- Joins one pole of eight outlets and carries 16 A from the supply end. Datum: that end, on the bar's centreline.
- A standard 6.3 x 0.8 mm push-on terminal grips the first 7.5 mm; its detent needs a hole 4.5 mm from the end.
- Eight contact tails cross the bar at 26, 49.5, 90, 113.5, 154, 177.5, 218 and 241.5 mm. Each is 6 mm wide and 0.8 mm thick, lies flat against one face, and has a 1.8 mm hole on the centreline. All eight arrive together, moving across the bar's width.
- Each joint must hold before it is soldered.
- Parallel bars lie at 7 mm pitch, face to face, at 230 V. Keep at least 4 mm between bare metal.
- Air to 45 °C, no forced flow.
- 90,000 a year.

The terminal already asks for a 6.3 x 0.8 mm tab, so I make the whole bar from strip of that section and only crop it to 255 mm. In copper, 16 A over 5.04 mm² is 3.2 A/mm², and the loss is at most 16² x 0.87 mΩ = 0.22 W. It is tinned for soldering.

For the joints, a bridge 2.1 mm wide is lanced up from the middle third of the strip at each tail. It stands 0.4 mm open, so all eight tails thread under at once. Crimping shuts it and drives a 1.2 mm dimple into the tail's hole, which holds the joint for the solder. Beyond the terminal, the sloping ends of a bridge are the thinnest place, at 3.5 A/mm².

Bar, tail and closed bridge stack to 2.4 mm, which leaves 4.6 mm to the next bar. The corners are cut by 1 mm to lead into the terminal.

CAD program (FreeCAD, mm):

```python
"""Busbar. 5 mm2 of copper for 16 A, its underside at z = 0. Each tail is threaded under a lanced bridge;
this is crimped shut, with a dimple driven into the tail's hole, and then soldered."""

import FreeCAD as App
import Part
from FreeCAD import Vector

SPACER_L = 5
OUTLET_CARRIER_L = 59
TWINS, TWIN_PITCH = 4, OUTLET_CARRIER_L + SPACER_L
OUTLET_PITCH = 23.5
STRIP_T = 0.8
BUS_W = 6.3
BUS_T = 0.8
TAB_CORNER = 1
TAB_HOLE = 1.7
TAB_HOLE_X = 4.5
BUS_L = 255
FIRST_BRIDGE = 26
BRIDGE_L, BRIDGE_W, BRIDGE_OPEN, DIMPLE_D, DIMPLE_H = 11.5, BUS_W / 3, 0.4, 1.2, 0.4
BRIDGE_X = [FIRST_BRIDGE + n * TWIN_PITCH + k * OUTLET_PITCH for n in range(TWINS) for k in range(2)]
crimped = True

rise = BUS_T + STRIP_T + (0 if crimped else BRIDGE_OPEN)


def trapezoids(z):
    """A trapezoidal bar across the strip at each bridge, standing on height z."""
    y = -BRIDGE_W / 2
    foot, head = BRIDGE_L / 2, BRIDGE_L / 2 - rise  # 45 degree flanks
    profile = Part.makePolygon([
        Vector(-foot, y, z),
        Vector(foot, y, z),
        Vector(head, y, z + rise),
        Vector(-head, y, z + rise),
        Vector(-foot, y, z),
    ])
    trapezoid = Part.Face(profile).extrude(Vector(0, BRIDGE_W, 0))
    return [trapezoid.translated(Vector(x, 0, 0)) for x in BRIDGE_X]


def dimples(top):
    """A short cylinder at each bridge, its upper end at height top."""
    return [Part.makeCylinder(DIMPLE_D / 2, DIMPLE_H, Vector(x, 0, top - DIMPLE_H)) for x in BRIDGE_X]


bar = Part.makeBox(BUS_L, BUS_W, BUS_T, Vector(0, -BUS_W / 2, 0))
corners = [e for e in bar.Edges if abs(e.tangentAt(e.FirstParameter).z) > 0.9]
bar = bar.makeChamfer(TAB_CORNER, corners)
bar = bar.cut(Part.makeCylinder(TAB_HOLE / 2, BUS_T + 2, Vector(TAB_HOLE_X, 0, -1)))
bar = bar.fuse(trapezoids(BUS_T)).cut(trapezoids(0))
if crimped:
    bar = bar.fuse(dimples(rise)).cut(dimples(rise + BUS_T))

result = bar.removeSplitter()
Part.show(result)
```
